This is the longest bone of a robotic hand's index finger, with a hinge at each end. Measured from the lower pin, the upper one is 33 mm higher and parallel; both are M3 screws, 18 mm long below and 16 above, with lock nuts 4 mm thick. The palm's tongue at the lower pin is 7.75 mm wide with a 7 mm radius, and the next link's tongue at the upper pin is 7 mm wide with a 6.3 mm radius. Each joint bends 90 degrees to the palm side and must stop at straight against the tongue's square back corner. A 0.8 mm flexing line passes 5.2 mm before the lower pin and 3.7 mm before the upper one, pulling up to 92 N; an extending line runs 4.5 and 3.2 mm behind them. The finger should look and feel like an adult's. 20 a year.

Both neighbours bring tongues, so this link has a fork at each end, with slots 8.25 and 7.5 mm wide: a quarter of a millimetre free on each side. The slot floors stand 0.3 mm clear of the tongues' ends and catch their back corners 2 to 3 degrees past straight.

The screws pass 3.1 mm holes in the forks, so the motion happens in the tongues. Each lock nut sits in a hexagon pocket 1.8 mm deep inside a boss, which keeps it from turning while the screw is driven.

Lines run in 1.8 mm holes. The flexing line's holes end in mouths of 3 mm radius, turned toward the palm side: at 92 N and 90 degrees of bend, a plain edge would cut into the plastic and the line. The extending line needs only a small flare.

The body is an oval, 15.5 mm wide below and 14 above, with a raised pad on the gripping side. It is printed in PLA on its back, and the pin holes are drilled.

The model, in CadQuery:

```python
"""Index first link."""

from math import cos, radians, sin
import cadquery as cq

PLAY = 0.3
FULL = 2.5  # how full the ovals are: 2 is an ellipse
LINE_D = 0.8
RING_LINE_R = (6, 7)
FORK_HOLE = 3.1
PIN_SEAT_D = 6.2
PIN_NUT_AF, PIN_NUT_T, PIN_END = 5.5, 4, 0.3  # the pin ends PIN_END beyond its lock nut
NUT_BOSS_D, NUT_POCKET = 8.4, 1.8  # each nut has a wall so high all round
LINE_HOLE, LINE_MOUTH = 1.8, (2.35, 0.8)  # a hole's flared mouth, across and deep
LIP_R = 3
LIP_TURN = 50
LIP_DEPTH = LIP_R * sin(radians(LIP_TURN))
LIP_INSET = 0.5  # a flexor's passage lies so much nearer the pin than its arm, which leaves a wall before the rounded mouth
PAD_H = 0.5
BAND_W = 1.2
BAND_H = 0.25

# The link, and the pins at its two ends
length, back, bulge = 33, 8, 0.8
widths = w0, w1 = 15.5, 14
radii = r0, r1 = 7, 6.3
pins = 18, 16
arms = 5.2, 3.7
top = length + r1


def rod(start, end, d, end_d=None):
    """A cylinder from start to end, or a cone if end_d is given."""
    start = cq.Vector(start)
    run = cq.Vector(end) - start
    if end_d is None:
        return cq.Solid.makeCylinder(d / 2, run.Length, start, run)
    return cq.Solid.makeCone(d / 2, end_d / 2, run.Length, start, run)


def mouth_plane(point, heading):
    """At the end of a passage: z out of it, and y toward the back of the hand."""
    return cq.Plane(origin=point, xDir=cq.Vector(0, 1, 0).cross(heading), normal=heading)


def elbow(plane, d):
    """A flexor's mouth at a finger joint, to be cut from a piece: it curves toward the palm side, so that the line leaves it on a tangent at every angle of the joint."""
    y = -(LIP_R + d / 2)
    return cq.Workplane(plane).circle(d / 2).revolve(LIP_TURN + 15, (0, y, 0), (1, y, 0))


def oval_ray(a, b, angle):
    """Where the ray at that angle meets the oval, once the oval is scaled to a circle."""
    c, s = cos(radians(angle)), sin(radians(angle))
    reach = (abs(c) ** FULL + abs(s) ** FULL) ** (-1 / FULL)
    return a * c * reach, b * s * reach


def oval(a, b, z, y=0):
    points = [oval_ray(a, b, 90 + 15 * k) for k in range(24)]
    return cq.Workplane("XY", origin=(0, y, z)).spline(points, periodic=True, makeWire=True)


def link_section(z, width, front, back):
    return oval(width / 2, (front + back) / 2, z, (back - front) / 2)


def line_at(k, row):
    """The y of the taut flexor (row -1) or extensor (1) at pin k; the two arms are as the radii, RING_LINE_R, at which the servo's pulley winds the two lines."""
    return row * arms[k] * RING_LINE_R[row < 0] / RING_LINE_R[True]


def hole_at(k, row, d):
    """The y of that line's passage beside the pin; it is d across, and the line lies on its palm side."""
    return line_at(k, row) + (d - LINE_D) / 2 + LIP_INSET * (row < 0)


# The body, cut to its side view
c45 = cos(radians(45))
side = (
    cq.Workplane("YZ")
    .moveTo(0, -r0)
    .lineTo(back, -r0)
    .lineTo(back, top)
    .lineTo(0, top)
    .threePointArc((-r1 * c45, length + r1 * c45), (-r1, length))
    .lineTo(-r1, length - r1)
    .lineTo(-r0 - 3, length / 2)
    .lineTo(-r0, r0)
    .lineTo(-r0, 0)
    .threePointArc((-r0 * c45, -r0 * c45), (0, -r0))
    .close()
    .extrude(w0, both=True)
)
middle = (top - r0) / 2
rows = [
    (-r0 - 1, w0 - bulge, r0 - 0.2),
    (middle, (w0 + w1) / 2 + bulge, (r0 + r1 + bulge) / 2 + 0.1),
    (top + 1, w1 - bulge, r1 - 0.2),
]
sections = [link_section(z, width, front, back + 0.4).val() for z, width, front in rows]
band = link_section(
    middle, rows[1][1] + 2 * BAND_H, rows[1][2] + BAND_H, back + 0.4 + BAND_H
).extrude(BAND_W / 2, both=True)
part = cq.Workplane(obj=cq.Solid.makeLoft(sections)).union(band).intersect(side)

# the pad
pad = (
    cq.Workplane("XZ", origin=(0, 0, length / 2 + 1))
    .rect(w1 * 0.45, (length - r0 - r1) * 0.55)
    .extrude(rows[1][2] + PAD_H)
    .edges("|Y")
    .fillet(1)
)
part = part.union(pad)

# The forks; their pins go in from the thumb's side, at -x
nut_r = (PIN_NUT_AF / 2 + 0.05) / cos(radians(30))
nut = [(nut_r * cos(radians(60 * i)), nut_r * sin(radians(60 * i))) for i in range(6)]
for z, out, pin in [(0, -1, 0), (length, 1, 1)]:
    gap, reach = widths[pin] / 4 + 0.25, radii[pin] + PLAY
    seat = (pins[pin] - PIN_NUT_T - PIN_END) / 2
    part = part.union(rod((gap - 0.5, 0, z), (seat + NUT_POCKET, 0, z), NUT_BOSS_D + 1, NUT_BOSS_D))
    part = part.cut(cq.Workplane("XY", origin=(0, 0, z)).box(2 * gap, 30, 2 * reach))
    part = part.cut(rod((-seat, 0, z), (-15, 0, z), PIN_SEAT_D))
    pocket = cq.Workplane("YZ", origin=(seat, 0, z)).polyline(nut).close().extrude(10)
    part = part.cut(pocket)  # keeps the nut from turning
    for side_x in (-1, 1):
        lead_in = [(gap - 0.1, reach - 1.1), (gap - 0.1, reach), (gap + 0.7, reach)]
        part = part.cut(  # leads the tongue in
            cq.Workplane("XZ")
            .polyline([(side_x * u, z + out * v) for u, v in lead_in])
            .close()
            .extrude(15, both=True)
        )
    part = part.cut(rod((-15, 0, z), (15, 0, z), FORK_HOLE))

# The extensor's hole, flared at both ends; the line does its bending on the cams
start = cq.Vector(0, hole_at(0, 1, LINE_HOLE), r0 + PLAY / 2)
end = cq.Vector(0, hole_at(1, 1, LINE_HOLE), length - r1 - PLAY / 2)
part = part.cut(rod(start, end, LINE_HOLE))
for mouth, other in ((start, end), (end, start)):
    throat = mouth + (other - mouth).normalized() * LINE_MOUTH[1]
    part = part.cut(rod(mouth, throat, LINE_MOUTH[0], LINE_HOLE - 0.1))

# The flexor's hole, from throat to throat, with a rounded mouth at both ends
start = cq.Vector(0, hole_at(0, -1, LINE_HOLE), r0 + PLAY + LIP_DEPTH)
end = cq.Vector(0, hole_at(1, -1, LINE_HOLE), length - r1 - PLAY - LIP_DEPTH)
run = (end - start).normalized()
shift = (run.cross(cq.Vector(1, 0, 0)) - cq.Vector(0, 1, 0)) * (LIP_R + LINE_HOLE / 2)
low, high = start + shift, end + shift
part = part.cut(rod(low, high, LINE_HOLE))
for point, heading in ((low, run * -1), (high, run)):
    part = part.cut(elbow(mouth_plane(point, heading), LINE_HOLE))

result = part
```
